- Joins an air piston to a tool plate. It pushes with 804 N and pulls back with 603 N; when the piston stops at full stroke, the moving plate pulls on it with an estimated 1.7 kN, and up to 7 kN in an overload. Separate guides carry side loads.
- Piston end: it seats on a shoulder, with a 12 mm H7 pilot bore 2.4 mm deep and an M10 x 1 thread; the far side of the piston is 13.6 mm from the shoulder. Beyond it, a 15 mm recess in the head cover always leaves at least 2 mm for the rod's tip.
- Plate end: the plate's back face is 100.7 mm from the same shoulder. An M8 bolt reaches 12.3 mm into the rod.
- Between them it slides 75 mm at up to 500 mm/s through a 16 mm bronze bush and a nitrile lip seal, which are pushed on over the plate end.
- With the slide home, 10 mm of the rod's plate end is open to a spanner, to hold it while the bolt is tightened.
- Quantity: 2,000 a year.

A lip seal needs a hard, smooth surface. I turn C45, grind it to 15.92 mm at Ra 0.2 and hard chrome it 0.02 mm thick, which leaves 0.04 mm of play in the bush. The pilot and both threads are masked: chrome would bring the pilot to 12.01 mm, which can jam in its bore.

An 11.97 mm pilot centres the piston and the M10 x 1 thread pulls it to the shoulder. The thread relief is the thinnest section, 8.5 mm, and the stop at full stroke pulls on it: 1,700 / 56.7 = 30 MPa, or 123 MPa in an overload, which C45 bears easily. The threaded end passes the piston by 0.7 mm, its chamfer, so the whole thread is used.

The spanner flats at the plate end are 14 mm across. Ending square, they would cut the seal as it is pushed on. They run out on an 8 mm radius instead, which lifts the lip at 28 degrees at most, and the rod's end tapers by 0.5 mm over 1.5 mm.

The part in CadQuery (millimetres):

```python
"""Piston rod. The shoulder for the piston lies on z = 0, the tapped end on top."""

import math
import cadquery as cq

STROKE = 75
BODY_L = STROKE + 37.5
ROD_D = 16  # piston rod
RUNNING_PLAY = 0.08
EDGE = 0.3  # broken edges
DRILL_POINT = 118
HEAD_SEAT_DEPTH = 7.5
REAR_LAND, MIDDLE_LAND, FRONT_LAND = 2, 1.2, 1  # along the piston, between its grooves and at its ends
PISTON_SEAL_GROOVE_W = 2.8
MAGNET_GROOVE_W = 3
MAGNET_AT = REAR_LAND + PISTON_SEAL_GROOVE_W + MIDDLE_LAND
PISTON_L = MAGNET_AT + MAGNET_GROOVE_W + FRONT_LAND
HUB_L = 1.8
PILOT_D = 12
PILOT_L = 2.1
PILOT_PLAY = 0.03
SPIGOT_THREAD = 10
THREAD_CHAMFER = 0.7
SPIGOT_L = PISTON_L + 2 * HUB_L + THREAD_CHAMFER  # its tip enters the head cover's recess
RELIEF_D, RELIEF_W = 8.5, 1.5
BUMPER_T = 2.5
PISTON_Y = HEAD_SEAT_DEPTH + BUMPER_T
SHOULDER_Y = PISTON_Y + PISTON_L + HUB_L
FLATS_AF, FLATS_L, FLATS_RUN_OUT_R = 14, 6.5, 8  # the run-out lifts the rod seal's lip, at 28 degrees at most
SEAL_LEAD_L, SEAL_LEAD_R = 1.5, 0.5
PLATE_GAP = 10
PLATE_Y = BODY_L + PLATE_GAP
ROD_BOLT = 8
ROD_TAP = (6.8, 16, 19)
PISTON_ROD_L = PLATE_Y - SHOULDER_Y


def turned(points):
    """A closed half section from (radius, z) corners, revolved about Z."""
    return cq.Workplane("XZ").polyline(points).close().revolve(360, (0, 0, 0), (0, 1, 0))


def drilled(d, depth):
    """The room that a twist drill leaves below z = 0."""
    point = d / 2 / math.tan(math.radians(DRILL_POINT / 2))
    return turned([(0, 0), (d / 2, 0), (d / 2, -depth), (0, -depth - point)])


def sized_hole(d, depth, drill, drill_depth, sink=EDGE):
    """A blind hole below z = 0, tapped or reamed to d, with its mouth countersunk."""
    return (
        drilled(drill, drill_depth)
        .union(cq.Workplane("XY").circle(d / 2).extrude(-depth))
        .union(turned([(0, 0), (d / 2 + sink, 0), (d / 2, -sink), (0, -sink)]))
    )


r, pilot, thread = (ROD_D - RUNNING_PLAY) / 2, (PILOT_D - PILOT_PLAY) / 2, SPIGOT_THREAD / 2
rod = turned([
    (0, -SPIGOT_L), (thread - THREAD_CHAMFER, -SPIGOT_L), (thread, THREAD_CHAMFER - SPIGOT_L),
    (thread, -PILOT_L - RELIEF_W), (RELIEF_D / 2, -PILOT_L - RELIEF_W), (RELIEF_D / 2, -PILOT_L),
    (pilot - EDGE, -PILOT_L), (pilot, EDGE - PILOT_L), (pilot, 0), (r - EDGE, 0), (r, EDGE),
    (r, PISTON_ROD_L - SEAL_LEAD_L), (r - SEAL_LEAD_R, PISTON_ROD_L), (0, PISTON_ROD_L),
])
rod = rod.cut(sized_hole(ROD_BOLT, ROD_TAP[1], ROD_TAP[0], ROD_TAP[2]).translate((0, 0, PISTON_ROD_L)))

# spanner flats
flats = (
    cq.Workplane("XZ", origin=(0, 0, PISTON_ROD_L))
    .rarray(FLATS_AF + 2 * FLATS_RUN_OUT_R, 1, 2, 1)
    .slot2D(2 * FLATS_L + 2 * FLATS_RUN_OUT_R, 2 * FLATS_RUN_OUT_R, 90)
    .extrude(ROD_D, both=True)
)

result = rod.cut(flats)
```
